Each end of a robot's link rod swings on a 40 mm pin between the two cheeks of a fork, and a cap in each cheek carries the pin's end. Distances are from the rod's mid-plane. The cheek runs from 39 to 64 mm, with a 50 mm H7 bore and a machined outer face 124 mm across. The pin ends at 66 mm. Its taper roller bearing, 40 mm bore, ends at 26 mm and is set through a 1 mm shim that the cap must press on. A 50 x 68 x 8 mm lip seal in the rod's eye, between 27 and 35 mm, needs a surface to run on. The rod pulls with up to 110 kN, shared by two caps, in dust and hose water. A robot has four; that is 240 a year.

One turned piece can do four jobs here. A sleeve, 49.96 mm outside and 40 mm inside, reaches in through the cheek to 27 mm. Its end sets the bearing through the shim, its outside is the seal's track, its bore holds the pin, and the cheek's bore holds the sleeve.

Each cap carries 55 kN. In the cheek that is 55,000 / (25 x 50) = 44 MPa, and on the pin 55,000 / (39 x 40) = 35 MPa, both easy for C45. Sleeve and bore are turned in one chucking, because any offset between them would tilt the pin.

The head is 116 mm across and 12 mm thick, and closed, so no water reaches the pin. Six M6 screws on a 98 mm circle draw it against the cheek, with their heads sunk 7 mm. Nickel plating protects the outside.

CAD program (build123d, mm):

```python
"""Link cap."""

import math
from typing import NamedTuple
from build123d import *

STOCK = 3  # on cast faces that are machined
PLAY = 0.04
TIGHT = 0.03
SPOT = 1.5  # depth of the spot face under a screw's head on cast skin
PITCH = {3: 0.5, 4: 0.7, 5: 0.8, 6: 1, 8: 1.25, 10: 1.5, 12: 1.75, 16: 2, 20: 2.5, 24: 3}
TAP_DRILL = {3: 2.5, 4: 3.3, 5: 4.2, 6: 5, 8: 6.8, 10: 8.5, 12: 10.2, 16: 14, 20: 17.5, 24: 21}
CLEAR = {3: 3.4, 4: 4.5, 5: 5.5, 6: 6.6, 8: 9, 10: 11, 12: 13.5, 16: 17.5, 20: 22}
COUNTERBORE = {6: 11, 8: 15, 10: 18, 12: 20, 16: 26, 20: 33}
DOWEL_SIZES = {"Dowel": (8, 20), "Foot dowel": (12, 28), "Dog dowel": (20, 40)}  # m6 in H7, each shut in by a blind hole
DIAMOND_PINS = {"Dowel": ("Diamond pin", 6, 9, 1.6)}
POINT = 0.3
CUT = Mode.SUBTRACT


def facing(way, x=0, y=0, z=0):
    """A work plane that looks along an axis; on the four upright ones, v is up."""
    normal, across = {"+X": ((1, 0, 0), (0, 1, 0)), "-X": ((-1, 0, 0), (0, -1, 0)), "+Y": ((0, 1, 0), (-1, 0, 0)),
                      "-Y": ((0, -1, 0), (1, 0, 0)), "+Z": ((0, 0, 1), (1, 0, 0)), "-Z": ((0, 0, -1), (1, 0, 0))}[way]
    return Plane(origin=(x, y, z), x_dir=across, z_dir=normal)


def flipped(at):
    return Plane(origin=at.origin, x_dir=at.x_dir, z_dir=-at.z_dir)


def polar(r, angle):
    return r * math.cos(math.radians(angle)), r * math.sin(math.radians(angle))


def circle_of(pcd, count, start=0):
    return [polar(pcd / 2, start + 360 * k / count) for k in range(count)]


def both_sides(x=0, z=0):
    return facing("-Y", x, 0, z), facing("+Y", x, 0, z)


FLOOR = facing("+Z")


def outline(points):
    """A polygon; a third number rounds that corner."""
    face = Face(Wire.make_polygon([p[:2] for p in points]))
    for u, v, radius in (p for p in points if len(p) > 2):
        face = face.fillet_2d(radius, [min(face.vertices(), key=lambda corner: math.dist((corner.X, corner.Y), (u, v)))])
    return face


def sector(r0, r1, start, end, radius=0):
    middle = (start + end) / 2
    with BuildSketch(mode=Mode.PRIVATE) as sketch:
        with BuildLine():
            ThreePointArc(polar(r1, start), polar(r1, middle), polar(r1, end))
            Line(polar(r1, end), polar(r0, end))
            ThreePointArc(polar(r0, end), polar(r0, middle), polar(r0, start))
            Line(polar(r0, start), polar(r1, start))
        make_face()
        if radius:
            fillet(sketch.vertices(), radius)
    return sketch.sketch.face()


def turned(at, profile, mode=Mode.ADD):
    """A profile of (radius, height) revolved about the plane's normal."""
    revolve(Plane(origin=at.origin, x_dir=at.x_dir, z_dir=-at.y_dir) * outline(profile), Axis(at.origin, at.z_dir), mode=mode)


def disc(at, d, a, b, mode=Mode.ADD):
    turned(at, [(0, a), (d / 2, a), (d / 2, b), (0, b)], mode)


def piloted(d):
    """The radius of a spigot that slides into its seat; a large one needs more play."""
    return (d - (PLAY if d < 100 else round(0.1 + d / 4000, 2))) / 2


def chamfered(profile, size):
    """A turned profile with its square outside corners broken."""
    turn = lambda a, b, c: (b[0] - a[0]) * (c[1] - b[1]) - (b[1] - a[1]) * (c[0] - b[0])
    points = []
    for a, b, c in zip(profile[-1:] + profile, profile, profile[1:] + profile[:1]):
        back, on = math.dist(a, b), math.dist(b, c)
        if b[0] > 0 and turn(a, b, c) > 0.99 * back * on and min(back, on) > 2.2 * size:
            points += [(b[0] + (p[0] - b[0]) * size / far, b[1] + (p[1] - b[1]) * size / far) for p, far in ((a, back), (c, on))]
        else:
            points.append(b)
    return points


class Facing(NamedTuple):
    """A round machined face; inside `opening` there is no metal, inside `spigot` it is left standing `high`."""
    at: Plane
    d: float
    opening: float = 0
    spigot: float = 0
    high: float = STOCK

    def section(self):
        r, top = self.spigot / 2, self.high
        inner = [(r - 1, top + 0.01), (r - 1, top), (r, top - 1), (r, 0)] if r else [(0, top + 0.01), (0, 0)]
        return [*inner, (self.d / 2, 0), (self.d / 2, top + 0.01)]


class Flat(NamedTuple):
    """A machined pad, w by h about the plane's origin."""
    at: Plane
    w: float
    h: float
    high: float = STOCK


class Band(NamedTuple):
    """A machined pad between two radii and two angles about the plane's origin."""
    at: Plane
    r0: float
    r1: float
    start: float
    end: float
    high: float = STOCK


class Land(NamedTuple):
    """A seat for screws' heads on the back of a flange, from r0 out to its rim at r1: all round, or between two angles, where it runs out on the cutter's radius."""
    at: Plane
    r0: float
    r1: float
    angles: tuple = ()
    cutter: float = 40

    def shape(self):
        if not self.angles:
            return Face(Wire.make_circle(self.r1 + 1), [Wire.make_circle(self.r0)])
        start, end = self.angles
        with BuildSketch(mode=Mode.PRIVATE) as sketch:
            with Locations(*{polar(self.r0 + self.cutter, a) for a in self.angles}):
                Circle(self.cutter)
            if end > start:
                add(sector(self.r0, self.r0 + self.cutter, start, end))
        return sketch.sketch.face()


class Seat(NamedTuple):
    """A bore from a cored or drilled size; one that fits (H7, or N7 for a press) has a lead-in, which may hold an O-ring."""
    at: Plane
    d: float
    depth: float
    cored: float = 0
    fit: bool = True
    lead: float = 1

    def section(self):
        r = self.d / 2
        return [(0, -self.depth), (r, -self.depth), *([(r, -self.lead), (r + self.lead, 0)] if self.fit else [(r, 0)]), (0, 0)]


class Holes(NamedTuple):
    """Like holes on one face: "drill", "tap" (d is the thread, coarse unless `fine`) or "ream", with a counterbore `sunk` deep."""
    at: Plane
    points: list
    d: float
    depth: float
    kind: str = "drill"
    through: bool = False
    head: float = 0
    sunk: float = 0
    fine: float = 0

    @property
    def pitch(self):
        return self.fine or PITCH[self.d]

    @property
    def drilled(self):
        return self.depth + 3 * self.pitch if self.kind == "tap" and not self.through else self.depth

    @property
    def drill(self):
        return (self.d - self.fine if self.fine else TAP_DRILL[self.d]) if self.kind == "tap" else self.d - (0.2 if self.d < 13 else 0.5) if self.kind == "ream" else self.d

    def places(self):
        return [Plane(origin=self.at.from_local_coords(p), x_dir=self.at.x_dir, z_dir=self.at.z_dir) for p in self.points]

    def section(self):
        r = self.d / 2
        point = POINT * self.drill if self.kind != "tap" and not self.through else 0
        core = [(self.drill / 2, -self.drilled), (self.drill / 2, -self.depth)] if self.drilled > self.depth else [(self.drill / 2, -self.depth)] if point and self.kind == "ream" else []
        mouth = [(r, -self.sunk), (self.head / 2, -self.sunk), (self.head / 2, 0)] if self.sunk else [(r, 0)]
        return [(0, -self.drilled - point), *core, (r, -self.depth), *mouth, (0, 0)]

    def threads(self):
        return [{"male": False, "d": self.d, "pitch": self.pitch, "from": tuple(at.origin), "to": tuple(at.offset(-self.depth).origin)} for at in self.places()]


class Bolting(NamedTuple):
    """Cap screws across one joint face, whose plane looks toward their heads. Of `pins` that only locate, the last is a diamond pin; they are pressed into the tapped piece, unless they are `hanging`.
    Half of a pin stands in each piece, or so much `deeper` in the tapped one."""
    at: Plane
    points: list
    m: int
    length: int
    grip: float
    sunk: float = 0
    pins: list = []
    dowel: str = "Dowel"
    hanging: bool = False
    deeper: float = 0

    @property
    def flange(self):
        return self.grip + self.sunk

    def on(self, plane):
        return self._replace(at=Plane(plane.location * self.at.location))

    def taps(self, through=0):
        depth = through or math.ceil(self.length - self.grip + 2 * PITCH[self.m])
        return [Holes(self.at, self.points, self.m, depth, "tap", bool(through)), *self.reamed(self.at, self.pins, not self.hanging, self.deeper)]

    def clearance(self, thick=0, under=0):
        """The holes of a piece that lies `under` above the joint face."""
        top = under + thick if thick else self.flange
        holes = Holes(self.at.offset(top), self.points, CLEAR[self.m], top - under, "drill", True, COUNTERBORE.get(self.m, 0), self.sunk if top == self.flange else 0)
        return [holes, *self.reamed(flipped(self.at), [(u, -v) for u, v in self.pins], self.hanging, -self.deeper)]

    def reamed(self, at, pins, shank, deeper):
        d, length = DOWEL_SIZES[self.dowel]
        sizes = [(pins[:-1], d, length / 2), (pins[-1:], *DIAMOND_PINS[self.dowel][1:3])] if pins and shank and self.dowel in DIAMOND_PINS else [(pins, d, length / 2)]
        return [Holes(at, points, d, depth + deeper + 1, "ream") for points, d, depth in sizes if points]

    def heads(self):
        return [self.at.location * Pos(u, v, self.grip) for u, v in self.points]

    def dowels(self):
        """Each pin's piece and place."""
        pins = [(self.dowel, self.at.location * Pos(u, v, -DOWEL_SIZES[self.dowel][1] / 2 - self.deeper)) for u, v in self.pins]
        if pins and self.dowel in DIAMOND_PINS:
            (u0, v0), (u, v) = [(0, 0), *self.pins][-2:]
            across = Rot(0, 0, math.degrees(math.atan2(v - v0, u - u0))) * Rot(180 * self.hanging, 0, 0)
            pins[-1] = (DIAMOND_PINS[self.dowel][0], self.at.location * Pos(u, v) * across)
        return pins


def machine(features):
    """Cuts faces and seats, then holes, from the piece that is being built."""
    faces, holes = [], []
    for feature in features:
        if isinstance(feature, Flat):
            faces.append(Solid.make_box(feature.w, feature.h, feature.high + 0.01, feature.at.shift_origin(feature.at.from_local_coords((-feature.w / 2, -feature.h / 2)))))
        elif isinstance(feature, Land):
            faces.append(Solid.extrude(feature.at * feature.shape(), feature.at.z_dir * (SPOT + 0.01)))
        elif isinstance(feature, Band):
            faces.append(Solid.extrude(feature.at * sector(*feature[1:5]), feature.at.z_dir * (feature.high + 0.01)))
        else:
            cutter = Solid.revolve(Face(Wire.make_polygon([(r, 0, z) for r, z in feature.section()])), 360, Axis.Z)
            if isinstance(feature, Holes):
                holes += [cutter.moved(at.location) for at in feature.places()]
            else:
                faces.append(cutter.moved(feature.at.location))
    for cutters in (faces, holes):
        if cutters:
            add(cutters, mode=CUT)


class Bearing(NamedTuple):
    name: str
    bore: float
    d: float
    width: float
    grams: int
    cup: float = 0  # width of a taper bearing's outer ring


B32008 = Bearing("taper roller bearing 32008 X", 40, 68, 19, 270, 14.5)
ROD_SEAL = Bearing("rotary shaft seal NBR", 50, 68, 8, 25)
SHIM = 1  # made up from DIN 988 rings of 0.1 to 1 when the bearings are set


class Pivot(NamedTuple):
    """Half widths of the eye's shoulder, of the eye, and of the fork inside and outside."""
    bearing: Bearing
    seal: Bearing
    shoulder: float
    eye: float
    inside: float
    outside: float
    cap: float
    thick: float
    bolts: Bolting

    @property
    def land(self):
        return self.bearing.d - 0.28 * (self.bearing.d - self.bearing.bore)

    def eye_cuts(self, d, x=0, z=0):
        return [cut for at in both_sides(x, z) for cut in (Facing(at.offset(self.eye), d, opening=self.land), Seat(at.offset(self.eye), self.bearing.d - TIGHT, self.eye - self.shoulder, self.land))]

    def fork_cuts(self, x=0, z=0):
        cored = self.seal.bore - 2 * STOCK
        return [cut for at in both_sides(x, z) for cut in (Facing(at.offset(self.outside), self.cap + 14, opening=cored), Seat(at.offset(self.outside), self.seal.bore, self.outside - self.inside, cored),
                                                           *self.bolts.on(at).taps())]

    def fork_bosses(self, x=0, z=0):
        for at in both_sides(x, z):
            disc(at, self.cap + 8, self.inside, self.outside + STOCK)
            disc(at, self.seal.bore - 2 * STOCK, 0, self.outside + STOCK, CUT)


LINK = Pivot(B32008, ROD_SEAL, 7, 36, 39, 64, 116, 12, Bolting(FLOOR.offset(64), circle_of(98, 6, 30), 6, 16, 5, 7))
LINK_PIN_END = 66


def cap_profile(p, inside):
    sleeve, start = piloted(p.seal.bore), p.shoulder + p.bearing.width + SHIM
    return chamfered([(p.bearing.bore / 2, start), (sleeve, start), (sleeve, p.outside), (p.cap / 2, p.outside), (p.cap / 2, p.outside + p.thick), *inside], 1)


LINK_CAP = cap_profile(LINK, [(0, LINK.outside + LINK.thick), (0, LINK_PIN_END + 0.1), (B32008.bore / 2, LINK_PIN_END + 0.1)])

with BuildPart() as cap:
    turned(FLOOR, LINK_CAP)
    machine(LINK.bolts.clearance())

result = cap.part
```
